Each side of a tracked base must plug onto the rear cross beam, hold it rigidly and come off again with a spanner. The beam is 60 mm wide and 30 mm high and ends 2 mm from an upright plate on the side frame; from that plate and the beam's centre line, two M10 threads open in its top at 24 mm, 14 mm to either side. A kerb can put 1.8 kN and a bending moment of 0.31 kN m into the joint at those threads, the motor's mounting plate stands 44 mm behind the centre line, and grit and water are always about; 600 are needed a year.

A closed tube locates the beam while the bolts go in, and catches it if they loosen. S355 tube, 70 × 40 × 4 mm, has a 62 × 32 mm bore: 1 mm free on each side, enough to push a painted frame on by hand. The bolts draw the beam up against the roof, which leaves 2 mm below it. Its half width of 35 mm clears the motor's plate by 9 mm.

The length is 46 mm, so 44 mm of beam lies inside. Prying between the socket's mouth and the bolts, 22 mm apart, pulls on the pair with 0.31 / 0.022 + 1.8 = 16 kN. Two M10 bolts, each tightened to about 27 kN, keep the joint shut. The 4 mm roof bends under this pull and is the weak place; the floor is its backstop.

The tube is sawn and welded to the plate. Its 11 mm holes are drilled afterwards, and the 1 mm of play takes up what the frames stray.

The part in OpenSCAD (millimetres):

```openscad
// Beam socket.
// A closed sleeve of tube for an end of the rear beam, which two bolts draw up against its roof; y = 0 is welded to the socket plate.

$fn = 96;
eps = 0.01;

TRACK_W = 148;
WIDTH = 800;
TRACK_Y = (WIDTH - TRACK_W) / 2;
ARM_IN = -70;
SOCKET_W = 70;
SOCKET_H = 40;
SOCKET_WALL = 4;
SOCKET_R = 8;
SOCKET_L = 46;
SOCKET_PLATE_T = 8;
SOCKET_IN = ARM_IN - SOCKET_PLATE_T;
BOLT_ROWS = 28;
REAR_BOLTS_Y = 224;
REAR_BOLT_CLEAR = 11;

module rounded_rectangle(w, h, r) {
    offset(r = r)
        square([w - 2 * r, h - 2 * r], center = true);
}

module tube_section(w, h, wall, r) {
    difference() {
        rounded_rectangle(w, h, r);
        rounded_rectangle(w - 2 * wall, h - 2 * wall, r - wall);
    }
}

SOCKET_BOLTS = TRACK_Y + SOCKET_IN - REAR_BOLTS_Y;

module beam_socket() {
    difference() {
        rotate([90, 0, 0])
            linear_extrude(SOCKET_L)
                tube_section(SOCKET_W, SOCKET_H, SOCKET_WALL, SOCKET_R);
        for (way = [-1, 1])
            translate([way * BOLT_ROWS / 2, -SOCKET_BOLTS, 0])
                cylinder(d = REAR_BOLT_CLEAR, h = SOCKET_H / 2 + eps);
    }
}

beam_socket();
```
